A drone's satellite receiver has a compass in it, which battery currents disturb. This part lifts the receiver clear of them.

- It stands on a 2 mm plate. An M4 × 10 screw comes up from below through a 4.5 mm hole.
- The receiver is a puck 60 mm across, 15 mm high and 45 g in mass, with an M4 stud 7 mm long in the middle of its underside.
- The heavy leads' upper side lies 10 mm below the plate's top face. The receiver's underside must be at least 130 mm above it.
- The cover's inside is 147 mm above the plate's top face, and nothing may touch it.
- The part must not disturb the compass itself.
- Damp, salty air. 40 a year.

The leads ask for at least 120 mm of height. The cover allows 147 − 15 = 132 mm. I take 125 mm, which keeps the receiver 135 mm from the leads and leaves 7 mm under the cover.

Steel would pull at the compass, so the mast is aluminium, anodised against the salt. It is a plain length of 8 mm bright bar, faced and tapped in the lathe.

Both ends have an M4 thread 10 mm deep. The screw from below reaches 8 mm in and the receiver's stud 7 mm, so neither bottoms. At 8 mm, the bar keeps 2 mm of metal round the threads. A 0.3 mm chamfer breaks each end's edge.

CAD program (CadQuery, mm):

```python
"""Mast."""

import cadquery as cq

PITCH = {3: 0.5, 4: 0.7, 5: 0.8, 8: 1}
LEAD_IN = 0.3
SPACER_D = 8
MAST_L = 125


def pillar(d, length, m, depth):
    core_d = m - PITCH[m]
    core_depth = round(depth + 2.5 * PITCH[m] + 0.3 * m, 1) - 0.3 * core_d
    rod = cq.Workplane("XY").circle(d / 2).extrude(length).edges("%CIRCLE").chamfer(LEAD_IN)
    for end in (">Z", "<Z"):
        rod = rod.faces(end).workplane(origin=(0, 0, 0)).cboreHole(core_d, m, depth, core_depth)
    return rod


MAST = (SPACER_D, MAST_L, 4, 10)


def make_mast():
    return pillar(*MAST)


result = make_mast()
```
